- Closes the front of a horizontal cable wireway, at the top or bottom of a switchgear section. One design serves both places.
- Datum: middle of the cover's front face, which is flush with the section's front.
- Room: 496 mm wide between the side plates' hems, and 72 mm up and down.
- It bears on two flat brackets, 14 mm behind the front. They reach from 222 to 247 mm either side of the middle, and 71.5 mm up and down.
- Each bracket has a 6.5 mm hole with a 1/4-20 nut behind it, 232 mm from the middle, at mid-height.
- The cover must be earthed by its fixing, and must not be dished by tightening.
- Indoor, NEMA type 1; removed with a tool for cabling.
- 4,000 a year.

A shallow tray does this job: 492 x 143 mm, laser-cut and bent from 1.5 mm DC01, and painted. It leaves 2 mm to the hem at each side.

All four flanges are 14 mm deep, so their edges reach the brackets while the face stays flush. The 1/4-20 screws have serrated heads, 12.5 mm across, and 8 mm shoulders, 13.5 mm long. Tightening therefore springs the face in by 0.5 mm and then stops on the bracket. That half millimetre presses the serrated heads through the paint, which earths the cover; without the shoulder the screw would go on bending the sheet.

The two holes are 9.5 mm, which gives the 8 mm shoulders 0.75 mm of play all round and still leaves 1.5 mm of sheet under the head's rim.

Square reliefs of 3.3 mm free the bends at the corners. Behind them the side flanges lap the ends of the long ones with a 0.3 mm gap, without welding.

The model, in CadQuery:

```python
"""Wireway cover."""

import cadquery as cq

WIDTH = 508
CENTRE = WIDTH / 2
THIN = 1.5
CORNER_GAP = 0.3
JAMB_Y = 14
COVER_INSET, COVER_HEIGHT, COVER_SCREW_X = 8, 143, 22
COVER_HOLE = 9.5


def both(x):
    """A distance from either side of a section."""
    return x, WIDTH - x


def folded(plane, width, depth, t, r):
    """Section of a sheet bent into a channel, with its face on z = 0; r is the inside radius."""
    x, bend = width / 2, r + t
    return (
        cq.Workplane(plane)
        .moveTo(-x, -depth)
        .lineTo(-x, -bend)
        .tangentArcPoint((-x + bend, 0), relative=False)
        .lineTo(x - bend, 0)
        .tangentArcPoint((x, -bend), relative=False)
        .lineTo(x, -depth)
        .lineTo(x - t, -depth)
        .lineTo(x - t, -bend)
        .tangentArcPoint((x - bend, -t), relative=False)
        .lineTo(-x + bend, -t)
        .tangentArcPoint((-x + t, -bend), relative=False)
        .lineTo(-x + t, -depth)
        .close()
    )


def tray(width, height, depth, r=THIN):
    """A panel with its face on z = 0 and four flanges behind it, which meet at the corners."""
    t, m = THIN, THIN / 2
    x, y, relief = width / 2 - m, height / 2 - m, t + r + CORNER_GAP
    lap, middle = depth - relief, -(depth + relief) / 2

    panel = folded("XZ", width, depth, t, r).extrude(height / 2 - relief, both=True)
    panel = panel.union(folded("YZ", height, depth, t, r).extrude(width / 2 - relief, both=True))

    # past the bend reliefs the side flanges lap the ends of the others
    for side in (-1, 1):
        panel = panel.union(
            cq.Workplane("XY").box(t, height, lap).translate((side * x, 0, middle))
        )
        panel = panel.union(
            cq.Workplane("XY")
            .box(2 * (x - m - CORNER_GAP), t, lap)
            .translate((0, side * y, middle))
        )
    return panel


cover = tray(WIDTH - 2 * COVER_INSET, COVER_HEIGHT, JAMB_Y)
screw_holes = (
    cq.Workplane("XY")
    .pushPoints([(x - CENTRE, 0) for x in both(COVER_SCREW_X)])
    .circle(COVER_HOLE / 2)
    .extrude(-THIN)
)

result = cover.cut(screw_holes)
```
